This plate closes a robot joint's gear room and carries its motor. Distances run rearward from the fixed toothed ring's rear face; angles are about the joint's axis.

- Toothed ring: 110 mm diameter; twelve M5 screws on a 100 mm circle, from 0°. Two 5 mm pins at 15° and 195° stand 10 mm proud.
- Gear wheel: 60 mm diameter, from 1.5 to 7.5 mm.
- Ball bearing, 32 × 7 mm: from 8.5 to 15.5 mm.
- Motor: face at 16 mm, axis 34 mm out at 0°, 10.46 mm pilot, two M3 screws 23.7 mm from its axis at ±105°.
- Rear cover: its spigot, 121 mm inside, ends at 8.7 mm and carries three dogs 16 mm wide, between 121 and 125.9 mm diameter, from 8.7 to 4.2 mm, at 105°, 225° and 345°. Four M5 tie screws on a 102 mm circle, from 45°.
- Circuit board: three M3 posts on an 88 mm circle at 85°, 155° and 275°.
- Output encoder's reader: on the plate's rear face at 16 mm, one M2.5 screw 19.5 mm out at 180°.
- Reaction from pins to dogs: 372 N m peak.
- Housing bore: 127 mm. 80 a year.

Bearing seat, toothed-ring seat and motor pilot must agree, so one piece holds all three. It is turned from 6061-T6 bar, then bored for the motor at 34 mm, milled for the slots and drilled.

The floor is 7.5 mm thick, which houses the 7 mm bearing. In front of it, an 82.8 mm room clears the wheel and the motor's pinion. A 110 mm recess, 2.5 mm deep, centres the plate on the toothed ring. The pin slots are therefore 1 mm longer than wide, along the radius, and take torque only.

Three slots, 16.1 mm wide, in a 5 mm rim receive the dogs. Their rounded corners lie inside the dogs, so the flanks bear flat.

The dogs are the tight spot. At peak each takes 372 / (3 × 0.0617) = 2.0 kN on about 8.5 mm², or 235 MPa against a yield of 276 MPa. Friction from the tie screws relieves them.

The board's threads are blind and stay out of the greased room.

CAD program (CadQuery, mm):

```python
"""Motor plate A. Closes the greased room, sets the first stage's centre distance, and hands the reducer's reaction to the cover's dogs.

z runs forward from the joint's rear face; the rear face of the toothed ring (the circular spline) is at z = 72.7."""

import math
import cadquery as cq

PITCH = {3: 0.5}  # ISO metric coarse
TAP_DRILL = {3: 2.5}
CLEAR = {5: 5.5}  # ISO 273 medium
COUNTERBORE = {5: 9}
BEARING_FIT = 0.008  # off the diameter of the seat that a ball bearing's outer ring is pressed into
LEAD_IN = 0.4
WALL = 2.5
TIE_ANGLES = (45, 135, 225, 315)
DOG_ANGLES = (105, 225, 345)
DOG_PLAY, DOG_RIM, DOG_SLOT, DOG_CORNER = 0.1, 5, 5.5, 2.1
SPLINE_HOLES = 12
SPLINE_PINS = (15, 195)
PIN_SLOT = 1  # by which the motor plate's slots are longer than wide
RUNNING_GAP = 0.5
SPLINE_LIP = 2.5
SPIGOT = (3, 6)  # the rear cover's: wall, least length
SHIM = 1
LOBE_ANGLE = 105  # the motor's two screw lobes, about its own axis
STANDOFF_STUD = 6

diameter, seam, circle, dog = 132, 58, 51, 16
tie = 5
race, race_width = 32, 7
cup = 81.28
spline, spline_circle, spline_screw = 110, 50, 5
pin = (5, 20)
gear_module, gear_teeth, pinion_teeth, gear_width = 0.5, 118, 18, 6
motor, motor_screw = 42, 3
posts, post_angles, board_screw = 44, (85, 155, 275), 3
reader_screw = 2.5

bore = diameter / 2 - WALL
spline_back = 72.7
gear_back = spline_back - 1.5 - gear_width
plate_front = gear_back - SHIM
plate_back = plate_front - race_width - RUNNING_GAP
rim_back = seam + SPIGOT[1] + RUNNING_GAP
race_seat = race - BEARING_FIT
offset = gear_module * (pinion_teeth + gear_teeth) / 2
pinion_tip = gear_module * (pinion_teeth + 2) / 2
motor_pilot = 2 * pinion_tip + 0.5
gear_room = round(max(offset + motor_pilot / 2 + 0.2, cup / 2 + 0.8), 1)


def polar(radius, angle):
    return (radius * math.cos(math.radians(angle)), radius * math.sin(math.radians(angle)))


def broken(corners):
    """The points of a closed outline whose corners are (u, v) or (u, v, chamfer)."""
    points = []
    for k, corner in enumerate(corners):
        if len(corner) == 2:
            points.append(corner)
            continue
        for other in (corners[k - 1], corners[(k + 1) % len(corners)]):
            share = corner[2] / math.dist(corner[:2], other[:2])
            points.append((corner[0] + (other[0] - corner[0]) * share, corner[1] + (other[1] - corner[1]) * share))
    return points


# The half section, as (radius, z)
outside, lip, rim = max(spline / 2 + 1.5, circle + 4), spline_back + SPLINE_LIP, bore - 0.2
motor_plate_section = [
    (race_seat / 2, plate_back, 0.3),
    (outside, plate_back, LEAD_IN),
    (outside, rim_back),
    (rim, rim_back, 0.3),
    (rim, rim_back + DOG_RIM, LEAD_IN),
    (outside, rim_back + DOG_RIM),
    (outside, lip, 0.3),
    (spline / 2, lip, 0.3),
    (spline / 2, spline_back),
    (gear_room, spline_back),
    (gear_room, plate_front),
    (race_seat / 2, plate_front, 0.3),
]
plate = cq.Workplane("XZ").polyline(broken(motor_plate_section)).close().revolve(360, (0, 0, 0), (0, 1, 0))

# Their round corners lie inside the dogs, which so bear on flat flanks.
bottom = math.sqrt((bore - SPIGOT[0]) ** 2 - (dog / 2) ** 2) - DOG_CORNER
dog_slots = (
    cq.Workplane("XY")
    .polarArray(bottom + 2 * SPIGOT[0], DOG_ANGLES[0], 360, len(DOG_ANGLES))
    .rect(4 * SPIGOT[0], dog + DOG_PLAY)
    .extrude(rim_back + DOG_SLOT)
    .edges("|Z")
    .fillet(DOG_CORNER)
)
plate = plate.cut(dog_slots)

# They run radially: the plate's lip centres it on the circular spline, and the pins take torque only.
pin_width = pin[0] + DOG_PLAY
pin_slots = (
    cq.Workplane("XY", origin=(0, 0, spline_back))
    .polarArray(spline_circle, SPLINE_PINS[0], 360, len(SPLINE_PINS))
    .slot2D(PIN_SLOT + pin_width, pin_width)
    .extrude(-(pin[1] / 2 + RUNNING_GAP))
)
plate = plate.cut(pin_slots)

# Holes, from the rear face forward
back = cq.Workplane("XY", origin=(0, 0, plate_back))
floor, rim_depth = plate_front - plate_back, spline_back - plate_back
lobe_radius = motor / 2 + motor_screw / 2 + 1.2
lobe_points = [(offset + x, y) for x, y in (polar(lobe_radius, side * LOBE_ANGLE) for side in (1, -1))]
post_points = [polar(posts, angle) for angle in post_angles]
post_depth = STANDOFF_STUD + 1.5

plate = (
    plate
    # spline screws
    .copyWorkplane(back)
    .polarArray(spline_circle, 0, 360, SPLINE_HOLES)
    .circle(CLEAR[spline_screw] / 2)
    .cutBlind(rim_depth)
    .copyWorkplane(back)
    .polarArray(spline_circle, 0, 360, SPLINE_HOLES)
    .circle(COUNTERBORE[spline_screw] / 2)
    .cutBlind(spline_screw + 0.2)
    # ties
    .copyWorkplane(back)
    .pushPoints([polar(circle, angle) for angle in TIE_ANGLES])
    .circle(tie / 2)
    .cutBlind(rim_depth)
    # motor pilot and screws
    .copyWorkplane(back)
    .pushPoints([(offset, 0)])
    .circle(motor_pilot / 2)
    .cutBlind(floor)
    .copyWorkplane(back)
    .pushPoints(lobe_points)
    .circle(motor_screw / 2)
    .cutBlind(floor)
    # board standoffs: thread and tap drill
    .copyWorkplane(back)
    .pushPoints(post_points)
    .circle(board_screw / 2)
    .cutBlind(post_depth)
    .copyWorkplane(back)
    .pushPoints(post_points)
    .circle(TAP_DRILL[board_screw] / 2)
    .cutBlind(post_depth + 2 * PITCH[board_screw])
    # reader screw
    .copyWorkplane(back)
    .pushPoints([(-(race / 2 + 3.5), 0)])
    .circle(reader_screw / 2)
    .cutBlind(floor)
)

result = plate
```
